- The palm of a prosthetic hand, which carries objects up to 1.5 kg.
- Datum: the wrist hinge's middle in plan, the top of the flat metal hand frame in height; x to the fingers, y to the thumb.
- The frame has screw holes at (40, −33), (62, −43), (90, 18.5).
- Back cover's edge: z 12.
- Three sensor rims, 13.5 mm across, have their tops at (42, 0, 30.2), (75, 17, 27) and (69, −23, 27.7).
- Four finger necks, 12 mm wide, leave at y 32, 5.5, −20, −43, x 91 to 105, z 17. They fan by 2.5, −3.5, −13, −19.5°, roll by −6, −3, 5, 8° and close toward the palm by 90°.
- The thumb's base swings over it about a line along x at y 7.5, z 25.
- Under the plate stands the thumb's drive block, x 21.5 to 43.6, y −4 to 14, up to z 28. The arm that carries the thumb's base leaves it toward the thumb at x 34.4 to 39.4, and the thumb's cable comes in at (22, 33, 10).
- Cuff sweep: 23 mm about the hinge, z 10.
- Gloss white, no visible screws. 50 a year.

A sculpted shell with four differently angled notches would need a costly mould, and 50 a year don't pay for one. It is sintered in PA12, filled and painted.

The wall is about 2 mm, but only 1.2 mm along the edge at the fingers and round the thumb's base, and 1 mm where the corner beside the thumb joins the skin. Three posts, 5.6 mm across, run from the inside of the skin down to the metal frame, so 15 N lying on the palm goes into the frame. Each post has a 1.7 mm pilot hole for a tapping screw from the back.

Each finger neck gets a notch 12.8 mm wide, 0.4 mm clear a side, so the finger can close into the palm. The notches are also cut straight down to the parting plane, because the plate has to come down past the rolled necks.

Beside the thumb, a corner rounded at 10 mm about its axis stays, and the base swings over it. The heel is hollowed to the cuff's swept shape, so the wrist can bend under it. Plain 13.6 mm holes take the bonded sensor rims. That is 0.05 mm clear a side, and sintering holds only about 0.3 mm, so the holes are opened to size with a rim as the gauge, and masked for painting.

The model, in CadQuery:

```python
"""Palm plate. The origin is on the elbow's axis: the brief's datum lies at (265, 0, -7) here."""

import math
import cadquery as cq

FLEX_X, FLEX_Z = 265, 3
SWING_FROM = (277, 7.5, 18)  # the thumb swings about a line along the hand, and stands 75 mm clear of the open fingers
KNUCKLE_CENTRE, KNUCKLE_ARC, KNUCKLE_Z, PALM_ARC = (253, 13), 117, 10, 124.3
THUMB_AT, THUMB_FAN, THUMB_RISE, THUMB_ROLL = (317, 54, 18), 33, 11, 30
SWING = cq.Location(SWING_FROM)
THUMB = cq.Location(THUMB_AT, (0, 0, 1), THUMB_FAN) * cq.Location((0, 0, 0), (0, 1, 0), -THUMB_RISE) * cq.Location((0, 0, 0), (1, 0, 0), THUMB_ROLL)
WALL, GROOVE = 2, 1.6
PALM = [(268, -36.5, 38, -22, 23, 3.2, 2), (297, -45.5, 42, -20, 23.5, (4.5, 3.8), 4), (323, -52, 44, -17, 21.5, (5.5, 4.8), 4), (348, -56.5, 45, -15, 19, 6, 4),
        (358, -56, 45, -14.5, 18.3, 6, 4), (370, -54, 45, -14, 17.8, 6, 4), (380, -50, 42, -14, 17.5, 6, 4)]
THENAR = [(-68, -14, 6, -10, 27, (2.6, 3), 12), (-53, -17, 10.5, -18, 26, (2.8, 3.4), 6), (-38, -18, 12, -19.5, 24, (2.6, 3.5), 2), (-20, -18, 12.5, -19.5, 20, (2.5, 3.4), 0),
          (-5, -15.5, 12, -19.5, 14.5, (2.5, 4), -2), (6.5, -13, 11, -19, 11.5, (2.5, 4.5), -3)]
PALM_PARTING_Z = 5
CUFF_END, CUFF_END_R, CUFF_END_Y = 275, 150, 3
GLUE = 0.1
HEEL_FRONT = [(-41, 7), (-37, 11.5), (-32, 17), (-24, 21), (-12, 22.8), (3, 23.2), (16, 22.6), (27, 20.6), (35, 16.3), (40, 10), (43, 6)]  # y, radius that the cuff sweeps in the palm
HEEL_BACK = [(-41, 7), (-37, 13), (-32, 20.5), (-24, 25), (-12, 27), (3, 27.3), (16, 26.8), (27, 24.6), (35, 19.5), (40, 11), (43, 6)]
PALM_EDGE = [(-16, 21), (-7, 17.6), (-1.8, 14.6), (0, 9), (0.1, 0), (-0.5, -6.5), (-4.5, -12.3), (-13, -16)]  # inside the knuckle arc, z
LENSES = [(307, 0, 23.2), (340, 17, 20), (334, -23, 20.7)]
RIM_D = 13.5
DIGITS = [(32, 2.5, -6), (5.5, -3.5, -3), (-20, -13, 5), (-43, -19.5, 8)]  # y, fan, roll of the index, middle, ring and little fingers
NECK_HALF = 6
KNUCKLE_NECK_R = 4.6
PILOT = {2.2: 1.7, 2.9: 2.3}


def outline_at(x, y0, y1, z0, z1, n, mid):
    """The outline across X at x: y0 to y1 wide at height mid, z0 to z1 high. n: 2 an ellipse, 6 nearly square."""
    y, half, edges = (y0 + y1) / 2, (y1 - y0) / 2, []
    for high, power in zip((z1 - mid, z0 - mid), n):
        turns = [k * math.pi / 400 for k in range(401)]
        rise = [abs(math.sin(t)) ** (2 / power) if 0 < k < 400 else 0 for k, t in enumerate(turns)]
        fine = [complex(y + half * math.copysign(abs(math.cos(t)) ** (2 / power), math.cos(t)), mid + high * r) for t, r in zip(turns, rise)]
        run = [0]
        for a, b in zip(fine, fine[1:]):
            run.append(run[-1] + abs(b - a))
        points = [fine[0]]
        for k in range(1, 12):
            s = run[-1] * k / 12
            i = max(j for j, r in enumerate(run) if r <= s)
            points.append(fine[i] + (fine[i + 1] - fine[i]) * ((s - run[i]) / (run[i + 1] - run[i])))
        points.append(fine[-1])
        ways = [cq.Vector(0, 0, way * high).normalized() * (run[-1] / 12) for way in (1, -1)]
        edges.append(cq.Edge.makeSpline([cq.Vector(x, p.real, p.imag) for p in points], tangents=ways, parameters=list(range(13)), scale=False))
    return cq.Wire.assembleEdges(edges)


def evened(rows, count):
    """Rows at even steps, on curves that pass through the given ones and never overshoot them."""
    flat = [(*r[:5], *(r[5] if isinstance(r[5], tuple) else (r[5], r[5])), r[6]) for r in rows]
    steps = [math.hypot(b[0] - a[0], max(abs(v - u) for u, v in zip(a[1:5], b[1:5]))) for a, b in zip(flat, flat[1:])]
    rates = [[(v - u) / h for u, v in zip(a, b)] for a, b, h in zip(flat, flat[1:], steps)]
    slopes = [rates[0], *([2 * p * q / (p + q) if p * q > 0 else 0 for p, q in zip(a, b)] for a, b in zip(rates, rates[1:])), rates[-1]]
    out = []
    for i in range(count):
        s, k = i * sum(steps) / (count - 1), 0
        while k < len(steps) - 1 and s > steps[k]:
            s, k = s - steps[k], k + 1
        t, h = s / steps[k], steps[k]
        r = [(1 + 2 * t) * (1 - t) ** 2 * a + t * (1 - t) ** 2 * h * p + t * t * (3 - 2 * t) * b + t * t * (t - 1) * h * q for a, b, p, q in zip(flat[k], flat[k + 1], slopes[k], slopes[k + 1])]
        out.append((*r[:5], (r[5], r[6]), r[7]))
    return out


def body(rows, wall=0.0, count=14):
    """A smooth solid along X through rows. wall: what lies so far inside the skin (outside, if negative), run on past both ends."""
    rows = evened(rows, count)
    if wall:
        near = [(rows[max(k - 1, 0)], rows[min(k + 1, len(rows) - 1)]) for k in range(len(rows))]
        rows = [(r[0], *(r[i] + wall * math.hypot(1, (b[i] - a[i]) / (b[0] - a[0])) * (1 if i % 2 else -1) for i in range(1, 5)), *r[5:]) for r, (a, b) in zip(rows, near)]
        rows = [(rows[0][0] - 0.2, *rows[0][1:]), *rows[1:-1], (rows[-1][0] + 0.2, *rows[-1][1:])]
    return cq.Solid.makeLoft([outline_at(*r) for r in rows])


X, Z = cq.Vector(1, 0, 0), cq.Vector(0, 0, 1)


def block(x0, x1, y0, y1, z0, z1):
    return cq.Solid.makeBox(x1 - x0, y1 - y0, z1 - z0, cq.Vector(x0, y0, z0))


def rod(at, along, d, length):
    return cq.Solid.makeCylinder(d / 2, length, cq.Vector(at), along)


def half_spun(points, side):
    """Half a body about the elbow-side flex axis, through (y, radius): the upper half from side 1, the lower from side -1."""
    return (
        cq.Workplane("XY", origin=(FLEX_X, 0, FLEX_Z))
        .spline([(side * r, y) for y, r in points])
        .lineTo(0, points[-1][0])
        .lineTo(0, points[0][0])
        .close()
        .revolve(180, (0, 0), (0, -1))
    )


def largest(part):
    return max(part.solids().vals(), key=lambda solid: solid.BoundingBox().DiagonalLength)


def before_palm(less=0.0):
    """All that lies on the elbow's side of the seam between cuff and palm."""
    return rod((CUFF_END - CUFF_END_R, CUFF_END_Y, -50), Z, 2 * (CUFF_END_R - less), 100)


BLOCK_BOTTOM = -17
SWING_AT = 18
ARM_LAYER = (-9.4, -4.4)
SWING_HALF = (-13.6, 8.5)
THENAR_CORNER_R = 10
SWING_BLOCK = SWING * cq.Location((SWING_AT, 0, 0), (0, 0, 1), 90)
FRAME_Z = KNUCKLE_Z + BLOCK_BOTTOM
PALM_SCREWS = [(305, -33), (327, -43), (355, 18.5)]


def knuckle_plan(y, fan):
    x = KNUCKLE_CENTRE[0] + math.sqrt(KNUCKLE_ARC ** 2 - (y - KNUCKLE_CENTRE[1]) ** 2)
    return cq.Location((x, y, KNUCKLE_Z), (0, 0, 1), fan)


def knuckle_arc(inside=0.0):
    """The palm's rounded far edge."""
    points = [(PALM_ARC + r, z) for r, z in PALM_EDGE]
    if inside:
        curve = cq.Edge.makeSpline([cq.Vector(r, z, 0) for r, z in points])
        moved = [curve.positionAt(k / 14) + curve.tangentAt(k / 14).cross(Z) * inside for k in range(15)]
        points = [(p.x, p.y) for p in moved]
    return (
        cq.Workplane(cq.Plane(origin=(*KNUCKLE_CENTRE, 0), xDir=(-1, 0, 0), normal=(0, 1, 0)))
        .spline(points)
        .lineTo(points[-1][0] - 22, -30)
        .lineTo(0, -30)
        .lineTo(0, 30)
        .lineTo(points[0][0] - 12, 30)
        .close()
        .revolve(360, (0, 0), (0, 1))
    )


def cuff_sweep():
    """What the cuff sweeps through as the wrist bends."""
    return [half_spun(HEEL_FRONT, 1), half_spun(HEEL_BACK, -1), before_palm(-GROOVE)]


def thenar_corner():
    return rod((-5, 0, 0), X, 2 * THENAR_CORNER_R, SWING_AT - ARM_LAYER[0] + 5).moved(SWING)


THUMB_LEAD, THUMB_LEAD_WAY = (287, 33, 3), cq.Vector(2, -5, -1).normalized()  # it leaves the thumb base aslant, beyond the sweep of the cuff's lip


def palm_shell():
    hollow = (
        cq.Workplane(obj=body(PALM, WALL, count=10))
        .intersect(knuckle_arc(1.2))
        .cut(body(THENAR, -GROOVE - 1.5, count=8).moved(THUMB))
    )
    # the thumb base's inner corner stays on the palm, so that the rest can swing over it, and a fine seam parts them
    corner = (
        cq.Workplane(obj=body(THENAR, count=8).moved(THUMB))
        .intersect(block(0, 30, -10, 20, 3.9, 20).moved(SWING))
        .union(block(0, SWING_AT + 3, -8, 8, 3.5, 4.5).moved(SWING))
        .intersect(thenar_corner())
    )
    shell = (
        cq.Workplane(obj=body(PALM, count=10))
        .intersect(knuckle_arc())
        .cut(body(THENAR, -GROOVE - 0.3, count=8).moved(THUMB))
        .cut(hollow)
        .union(corner)
    )
    for sweep in cuff_sweep():
        shell = shell.cut(sweep)
    shell = (
        shell.cut(block(-4, 30, ARM_LAYER[0] - 0.6, ARM_LAYER[1] + 0.6, -21, 3.4).moved(SWING_BLOCK))
        .cut(block(-8, 9, SWING_HALF[0] - 0.4, SWING_HALF[1] + 0.8, -18, 3.4).moved(SWING_BLOCK))
        .cut(rod(THUMB_LEAD, THUMB_LEAD_WAY, 5, 22))
    )

    # a notch for each neck, so that the fingers can close
    notch = (
        cq.Workplane("XY", origin=(-KNUCKLE_NECK_R - 0.5, 0, 0))
        .box(20, 2 * NECK_HALF + 0.8, 25, centered=(False, True, False))
        .edges("|Z")
        .fillet(2)
        .val()
    )
    for y, fan, roll in DIGITS:
        plan = knuckle_plan(y, fan)
        rolled = plan * cq.Location((0, 0, 0), (1, 0, 0), roll)
        upright = plan * cq.Location((0, -KNUCKLE_NECK_R * math.tan(math.radians(roll)), 0))  # the palm plate comes straight down past the rolled neck
        for place, floor in ((rolled, -7.6), (upright, PALM_PARTING_Z - KNUCKLE_Z)):
            shell = shell.cut(notch.moved(place * cq.Location((0, 0, floor))))
    return largest(shell)


plate = cq.Workplane(obj=palm_shell()).cut(block(200, 450, -100, 100, -60, PALM_PARTING_Z))
clip = body(PALM, WALL / 2, count=10)
for x, y in PALM_SCREWS:
    plate = plate.union(rod((x, y, FRAME_Z), Z, 5.6, 40).intersect(clip))
    plate = plate.cut(rod((x, y, FRAME_Z), Z, PILOT[2.2], 7))
for x, y, z in LENSES:
    plate = plate.cut(rod((x, y, z - 5), Z, RIM_D + GLUE, 10))

result = cq.Workplane(obj=largest(plate))
```
